This body grips the thumb's elastic cord on a hand orthosis and clips by hand onto a frame post. Datum: the post's axis at the frame, x toward the elbow.

The post is 5 mm across and 4.3 high, and flares by 0.4 at its foot. A lip 3.6 wide reaches 2.2 beyond it toward the elbow, underside at z 2.4 with a 0.7 chamfer round it; both sides have round notches 0.6 deep. Posts repeat every 13.5 mm.

A toothed cam 12.8 mm wide turns on a 2 x 18 coiled pin at x 1, z 12.45. Its working tooth hangs 5.2 mm from the pin, 14 degrees toward the elbow; a second hangs 5.7 mm from it, at 34 degrees. The cam needs stops 32 degrees open and 24 shut; its cap's underside is 2.6 above the pin. A spring 5.9 wide rests one leg on this body, 2.6 below the pin.

The flat cord, 5.5 by 1.1 mm, pulls 15 N toward the fingers. The clip must hold when the cord is slack. Sweat, washing, 100 a year.

The cord's own pull should hook the body on. A 2 mm ledge in the socket slides under the post's lip as the cord draws it toward the fingers, and 2.6 mm of travel back frees it. With a slack cord, two spring arms hold it: they taper from 1.15 to 0.9 mm, and their nibs sink 0.55 mm into the notches.

The cord crosses a bed of four teeth, 0.8 mm high, whose tips lie 5.75 mm below the pin. The cam's tooth hangs 5.05 below it, so 0.7 mm is left for a 1.1 mm cord and the teeth bite. The lane is 6 mm wide and keeps the cord flat.

Both ears slope at the top to stop the cap at either end. Bosses 0.9 mm high lengthen the pin's seat.

It is PA12, printed in nylon powder on its floor so that the arms bend within the layers. The ears are then reamed in line, and the body is not tumbled, to keep its teeth sharp.

The part in CadQuery (millimetres):

```python
"""Thumb lock barrel. Its origin is on the post's axis, under the body's floor, which rides 0.15 mm above the frame: heights from the frame are 0.15 more."""

from math import cos, radians, sin, tan
import cadquery as cq

FINGERS = ("index", "middle", "ring", "little")
PEG = 5
PEG_HIGH = 4.3
PEG_ROOT = 0.4
LIP = 2.2
LIP_WIDTH = 3.6
LOCK_FRONT, LOCK_BACK, LOCK_WIDTH, LOCK_NOSE, LOCK_TAPER, LOCK_CORNER = -8, 7.8, 16.5, 7, 6, 2.5
FOOT_WIDTH, FOOT_HIGH = 13, 3.5         # the barrel overhangs a narrower foot
LOCK_WALL, LOCK_PLAY, LOCK_LIFT, SOCKET_PLAY = 1.2, 0.2, 0.15, 0.3
LEDGE, LEDGE_LEAD = 2, 0.4              # the floor under the lip; with the lip's lead it hooks from 7 degrees of tilt
ARM_ROOT, ARM_TIP, ARM_FROM, ARM_GAP = 1.15, 0.9, -6.6, 0.55        # two tapered spring arms beside the peg
NIB = 1.8
CLICK = 0.55
ARM_ROOM, ARM_WINDOW = 10.4, 3.8        # across the arms' pocket, and the length over which it is open at the sides
LANE, DIVIDER = 2.7, 0.8                # a finger's cord passes folded, in one of four lanes of the fingers' own lock, which takes the same cam
FLAT_LANE, LANE_MOUTH = 6, 0.5          # the thumb's passes flat; radius of the side walls' ends
LANE_TOP, DECK = 8.9, 9.7               # the lanes' ceiling, and the top of the deck over them
BED = 6.55                              # height of the tips of the bed's teeth
TOOTH = 0.8
TOOTH_PITCH = 1.8
BED_TEETH = 4
CAM_X, CAM_Z, CAM_WIDTH = 1, 12.3, len(FINGERS) * (LANE + DIVIDER) - DIVIDER    # the pivot, and the cam's pocket, as wide as the fingers' four lanes
CAM_RISE = 2.6
CAM_EAR, CAM_POCKET = 4, 2.9            # radius of the barrel's ears, and pivot to the pocket's front
CAM_OPEN, CAM_SHUT = 32, 24             # the jaws open to 2.1, clear of the flat cord, and shut to 0.14, where the cap stops the cam's second tooth 10 degrees short of centre
CAM_PIN = 2
PIN_BOSS, PIN_BOSS_HIGH = 6, 0.9        # on each ear, so that 2.4 of the pin's end bears there
SPRING_ROOM = 6.4
SOCKET = PEG_HIGH - LOCK_LIFT + SOCKET_PLAY
UNHOOK = LIP + 2 * LOCK_PLAY            # a lock is drawn back by this, and then lifts off


def shield(bottom, top, width=LOCK_WIDTH):
    y, shoulder = width / 2, LOCK_FRONT + LOCK_TAPER * (width - LOCK_NOSE) / (LOCK_WIDTH - LOCK_NOSE)
    return (
        cq.Workplane("XY", origin=(0, 0, bottom))
        .polyline([(LOCK_BACK, -y), (LOCK_BACK, y), (shoulder, y), (LOCK_FRONT, LOCK_NOSE / 2), (LOCK_FRONT, -LOCK_NOSE / 2), (shoulder, -y)])
        .close()
        .extrude(top - bottom)
        .edges("|Z")
        .fillet(LOCK_CORNER)
    )


def ears():
    """The barrel's side view: the cap meets its front slope when pressed, and its rear slope when there is no cord."""
    def slope(angle, along):
        a = radians(angle)
        return CAM_X + along * cos(a) - CAM_RISE * sin(a), CAM_Z + along * sin(a) + CAM_RISE * cos(a)

    front, rear = slope(CAM_OPEN, -LOCK_WIDTH), slope(-CAM_SHUT, LOCK_WIDTH)
    apex = slope(CAM_OPEN, CAM_RISE * tan(radians(CAM_OPEN + CAM_SHUT) / 2))
    return (
        cq.Workplane("XZ")
        .polyline([(front[0], -1), (rear[0], -1), rear, apex, front])
        .close()
        .extrude(LOCK_WIDTH, both=True)
        .edges(">Z")
        .fillet(CAM_EAR)
    )


def click_arm(bottom, top):
    """One of the two spring arms, with its nib."""
    inside = PEG / 2 + LOCK_PLAY
    return (
        cq.Workplane("XY", origin=(0, 0, bottom))
        .polyline([(ARM_FROM, inside), (0, inside), (0, inside + ARM_TIP), (ARM_FROM, inside + ARM_ROOT)])
        .close()
        .extrude(top - bottom)
        .moveTo(0, PEG / 2 - CLICK + NIB / 2)
        .circle(NIB / 2)
        .extrude(top - bottom)
    )


def lane_walls(bottom, top):
    """What stands beside the cord, rounded where it comes in."""
    return (
        shield(bottom, top)
        .cut(cq.Workplane().box(2 * LOCK_WIDTH, FLAT_LANE, 2 * LOCK_WIDTH))
        .cut(cq.Workplane().box(2 * LOCK_WALL, LOCK_WIDTH, 2 * LOCK_WIDTH).translate((LOCK_FRONT, 0, 0)))
        .edges("|Z and <X")
        .filter(lambda e: abs(e.Center().y) < FLAT_LANE / 2 + LANE_MOUTH)
        .fillet(LANE_MOUTH)
    )


arm_under, pocket, sill = PEG_ROOT + LOCK_LIFT, CAM_X - CAM_POCKET, BED - TOOTH / 2
r = (PEG + LOCK_PLAY) / 2
boss_end = LOCK_WIDTH / 2 + PIN_BOSS_HIGH

cup = (
    shield(0, FOOT_HIGH, FOOT_WIDTH)
    .union(shield(FOOT_HIGH, sill))
    .union(lane_walls(sill, LANE_TOP))
    .union(shield(LANE_TOP, CAM_Z + CAM_RISE))
)
for side in (1, -1):
    boss = cq.Solid.makeCone(
        PIN_BOSS / 2 + PIN_BOSS_HIGH, PIN_BOSS / 2 - PIN_BOSS_HIGH, 2 * PIN_BOSS_HIGH,
        pnt=cq.Vector(CAM_X, side * (boss_end - 2 * PIN_BOSS_HIGH), CAM_Z), dir=cq.Vector(0, side, 0),
    )
    cup = cup.union(cq.Workplane(obj=boss))
cup = cup.intersect(ears())

# socket: a round seat for the peg with a lead-in at both edges of the ledge, room for the lip, and the arms' pocket
seat = (
    cq.Workplane("XZ", origin=(-LOCK_PLAY / 2, 0, 0))
    .polyline([(0, 0), (r + LEDGE_LEAD, 0), (r, LEDGE_LEAD), (r, LEDGE - LEDGE_LEAD),
               (r + LEDGE_LEAD, LEDGE), (r + LEDGE_LEAD, SOCKET), (0, SOCKET)])
    .close()
    .revolve(360, (0, 0, 0), (0, 1, 0))
)
lip_room = (
    cq.Workplane("XY", origin=(0, 0, LEDGE))
    .slot2D(PEG + 2 * (LIP + SOCKET_PLAY), LIP_WIDTH + 2 * SOCKET_PLAY)
    .extrude(SOCKET - LEDGE)
)
arm_room = (
    cq.Workplane()
    .box(NIB / 2 + ARM_GAP - ARM_FROM, ARM_ROOM, SOCKET, centered=(False, True, False))
    .translate((ARM_FROM, 0, 0))
)
window = (
    cq.Workplane()
    .box(ARM_WINDOW, LOCK_WIDTH / 2, SOCKET, centered=False)
    .translate((LOCK_FRONT, PEG / 2 + LOCK_PLAY + ARM_ROOT, 0))
)
cup = cup.cut(seat).cut(lip_room).cut(arm_room).cut(window).cut(window.mirror("XZ"))
arm = click_arm(arm_under, SOCKET - ARM_GAP)
cup = cup.union(arm).union(arm.mirror("XZ"))

# a rib braces the nose, on which the cords' pull tips the lock; the peg ends on it when the lock is drawn back
cup = cup.union(
    cq.Workplane()
    .box(-ARM_FROM - UNHOOK - PEG / 2, LIP_WIDTH, SOCKET - arm_under, centered=(False, True, False))
    .translate((ARM_FROM, 0, arm_under))
)

# the cam's pocket and the bed's teeth
cup = cup.cut(
    cq.Workplane()
    .box(LOCK_BACK - LOCK_WALL - pocket, CAM_WIDTH, CAM_Z, centered=(False, True, False))
    .translate((pocket, 0, BED - TOOTH))
)
for k in range(BED_TEETH):
    cup = cup.union(
        cq.Workplane("XZ", origin=(pocket + k * TOOTH_PITCH, 0, BED - TOOTH))
        .polyline([(0, 0), (TOOTH_PITCH - LOCK_PLAY, 0), (TOOTH_PITCH - LOCK_PLAY, TOOTH)])
        .close()
        .extrude(CAM_WIDTH / 2, both=True)
    )
cup = cup.union(
    cq.Workplane()
    .box(TOOTH_PITCH - LOCK_PLAY, CAM_WIDTH, TOOTH / 2, centered=(False, True, False))
    .translate((pocket, 0, BED - TOOTH))
)

# room for the spring's legs, and the pivot
cup = cup.cut(
    cq.Workplane()
    .box(LOCK_WIDTH, SPRING_ROOM, CAM_Z, centered=(False, True, False))
    .translate((-LOCK_WIDTH, 0, DECK))
)
for side in (1, -1):
    ear = cq.Plane(origin=(CAM_X, side * boss_end, CAM_Z), xDir=(1, 0, 0), normal=(0, side, 0))
    cup = (
        cup.copyWorkplane(cq.Workplane(ear))
        .pushPoints([(0, 0)])
        .cskHole(CAM_PIN, CAM_PIN + 2 * LOCK_PLAY, 90, depth=LOCK_WIDTH / 2)
    )

result = cup
```
